- Three 10 kV line leads rise behind the coils of an oil-immersed transformer. This part closes the support that holds them, after they are laid in from behind.
- Datum: the axis of the left lead. The others stand 560 and 1,120 mm to its right. Each is 13.5 mm thick.
- In front: an insulating strip 20 mm thick, from −50 to 1,150 mm. Its rear face lies in the plane of the lead axes and holds the front half of each lead.
- Four M8 bolts pass through that strip from front to back at mid-thickness, at −30, 325, 645 and 930 mm.
- Seven tap leads a phase rise 70 mm in front of the line leads' plane, the nearest 122 mm to the right of its line lead. One of the seven at a time carries the phase's current.
- The tank's rear wall is 128 mm behind the lead axes.
- Short circuit: 4.3 kA peak in each lead.
- Mineral oil up to 85 °C.
- One per transformer, so 60 a year.

The part is a straight strip of laminated pressboard, 1,200 × 28 × 20 mm, as long and as thick as the strip it closes. The material insulates the 10 kV leads in oil, and at 60 a year the router makes it without tooling.

Three half-round seats of 13.5 mm in the front edge complete those in the strip before it, so each lead is gripped all round. Behind a seat 28 − 6.75 = 21 mm of board remains.

Four 9 mm holes cross the strip at mid-thickness for the bolts, with 5.5 mm of board above and below.

The right lead stands 190 mm beyond the last bolt, so the strip's end is a free arm there. The force allows it. The nearest tap lead is √(122² + 70²) = 141 mm away, and with the full current in both that makes 2 × 10⁻⁷ × 4,300²/0.141 = 26 N a metre of lead. The 0.3 m that rises beside it puts 8 N on the arm, or 1.5 N m at the bolt, where the board left beside the hole, 11 × 28 mm, sees about 1 MPa.

The model, in build123d:

```python
"""Outer rail cap. The left lead's axis stands at x = -765, y = 385; x runs to the right, y to the back, and z up from the underside."""

import math
from build123d import *

CLEAR = {3: 3.4, 4: 4.5, 5: 5.5, 6: 6.6, 8: 9, 10: 11, 12: 13.5, 16: 18, 20: 22}
LEG_PITCH = 560
LEG_XS = (-LEG_PITCH, 0, LEG_PITCH)
LEAD_RISE_Y = 315
LEAD_FAN = 4.9
LEAD_HOLE, FIRST_LEAD_HOLE = 11.8, 13.5  # grip 50 and 70 mm2
CAP_W = 28
LINE_RISE = (-205, 385)
LEAD_RAIL_X = (-815, 385)
RAIL_CAP_BOLT_XS = (-795, -440, -120, 165)
RAIL_CAP_BOLT_L = 135
RAIL_T = 20
TAPS = 7
LEAD_TAPS = (7, 6, 5, 4, 2, 1, 3)  # the tap leads of a phase, from left to right
LEAD_FANS = [90 - (row - TAPS // 2) * LEAD_FAN for row in range(TAPS)]  # where they leave the coil
LEAD_RISES = [LEAD_RISE_Y / math.tan(math.radians(fan)) for fan in LEAD_FANS]
UP = (0, 0, 1)
BACK = (0, 1, 0)
RIGHT = (1, 0, 0)


def on(at, way):
    """A place whose z points this way; on a wall its y points up."""
    across = Vector(UP).cross(Vector(way))
    return Location(Plane(origin=at, x_dir=across if across.length > 0.01 else RIGHT, z_dir=way))


def outline(points, plane=Plane.XY):
    """A closed sketch through (u, v) corners; (u, v, r) is rounded."""
    with BuildSketch(plane) as sketch:
        turn = sum(a[0] * b[1] - a[1] * b[0] for a, b in zip(points, points[1:] + points[:1]))
        Polygon(*[p[:2] for p in (points if turn > 0 else points[::-1])], align=None)
        for u, v, r in [p for p in points if len(p) == 3]:
            fillet(sketch.vertices().sort_by_distance((u, v, 0))[0], r)
    return sketch.sketch


def drill(places, d, depth):
    """Holes in the part being built, each going in against the z of its place."""
    with Locations(*places):
        Cylinder(d / 2, depth, align=(Align.CENTER, Align.CENTER, Align.MAX), mode=Mode.SUBTRACT)


def rail_cap_holes(y):
    return [on((x, y, RAIL_T / 2), BACK) for x in RAIL_CAP_BOLT_XS]


def rail_strip(corners):
    """One of the support's three strips: the tap leads rise between the first two, the line leads between the last two. This is the last, so the tap leads' holes miss it."""
    with BuildPart() as part:
        extrude(outline(corners), RAIL_T)
        drill([(x + LINE_RISE[0], LINE_RISE[1], RAIL_T) for x in LEG_XS], FIRST_LEAD_HOLE, RAIL_T)
        for rise, number in zip(LEAD_RISES, LEAD_TAPS):
            drill([(x + rise, LEAD_RISE_Y, RAIL_T) for x in LEG_XS], FIRST_LEAD_HOLE if number == 1 else LEAD_HOLE, RAIL_T)
        drill(rail_cap_holes(LINE_RISE[1] + CAP_W), CLEAR[8], RAIL_CAP_BOLT_L)
    return part.part


near = LINE_RISE[1]
far = LINE_RISE[1] + CAP_W

left, right = LEAD_RAIL_X

result = rail_strip([(left, near), (right, near), (right, far), (left, far)])
```
